- **Job:** the post that holds a skateboard truck's two rubber springs, with the rocking axle body between them. A nut on its end sets the stiffness.
- **Datum:** the seat in the aluminium baseplate that takes the pull; z runs toward the nut.
- **Baseplate:** bore 9.55 mm from z = 0 to 15, with a 0.5 mm chamfer at the seat. Below the seat there is room 14.3 mm across and 9 mm deep. The post goes in from there.
- **Springs and washers:** bores of 9.7 and 9.8 mm.
- **Rocking body:** a 14 mm hole from z = 30 to 32.8, which should face a smooth surface.
- **Nut:** 3/8-24 UNF, 6.6 mm high, seated at z = 43 as sold and down to 39.8 at the stiffest. One wrench turns it; nothing else may need holding.
- **End:** no higher than z = 51.7, to stay 1 mm below the rails that riders slide on.
- **Load:** a rider's lean, at most about 37 N m of bending (estimate).
- Each 10 g saved is worth €0.40. 100,000 a year, outdoors.

Bending governs. The weakest section is the thread root, 8.2 mm across. With a 4.8 mm bore its modulus is 48 mm³, so the full 37 N m gives about 770 MPa. Hardened 42CrMo4 at Grade 8 yields near 900 MPa. The bore saves 8 g.

The pin is cold headed, and its splines and thread are rolled while it is solid. It is then drilled, hardened and blackened.

The head is 13.5 mm across and 4 mm high, with a 0.4 mm root radius that the seat's chamfer clears. Splines run 14 mm up from the head, 9.65 mm at the pitch diameter and about 10.05 mm over the crests. They bite the 9.55 mm bore by 0.25 mm a side and take the wrench's torque.

The thread starts at 36.3 mm, above the rocking body's hole and below the nut's lowest position. At 50.8 mm long, the pin carries full thread 0.5 mm past the nut as sold.

CAD program (FreeCAD, mm):

```python
"""Kingpin."""

import FreeCAD as App
import Part
from FreeCAD import Vector

KINGPIN_D, KINGPIN_L, KINGPIN_THREAD, KINGPIN_TIP = 9.525, 50.8, 14.5, 0.7  # 3/8-24 UNF x 2 in
HEAD_D = 13.5
HEAD_H = 4
HEAD_EDGE = 0.5
HEAD_ROOT = 0.4
KINGPIN_HOLLOW = 4.8
SPLINE_D, SPLINE_L, SPLINE_LEAD = 9.65, 14, 0.5  # drawn plain, at the pitch diameter; the rolled crests stand 0.2 a side higher
KINGPIN_NECK, RUN_OUT = 8.84, 1


def circles(shape, radius):
    return [e for e in shape.Edges if isinstance(e.Curve, Part.Circle) and abs(e.Curve.Radius - radius) < 1e-6]


r, neck, thread = KINGPIN_D / 2, KINGPIN_NECK / 2, KINGPIN_L - KINGPIN_THREAD
bore = KINGPIN_HOLLOW / 2
profile = [
    (bore, -HEAD_H), (HEAD_D / 2, -HEAD_H), (HEAD_D / 2, 0), (SPLINE_D / 2, 0), (SPLINE_D / 2, SPLINE_L), (r, SPLINE_L + SPLINE_LEAD),
    (r, thread - 2 * RUN_OUT), (neck, thread - RUN_OUT), (neck, thread), (r, thread + r - neck),
    (r, KINGPIN_L - KINGPIN_TIP), (r - KINGPIN_TIP, KINGPIN_L), (bore, KINGPIN_L),
]
wire = Part.makePolygon([Vector(x, 0, z) for x, z in profile + profile[:1]])
pin = Part.Face(wire).revolve(Vector(0, 0, 0), Vector(0, 0, 1), 360)
pin = pin.makeFillet(HEAD_ROOT, [e for e in circles(pin, SPLINE_D / 2) if abs(e.Curve.Center.z) < 1e-6])
pin = pin.makeFillet(HEAD_EDGE, circles(pin, HEAD_D / 2))

result = pin
Part.show(result)
```
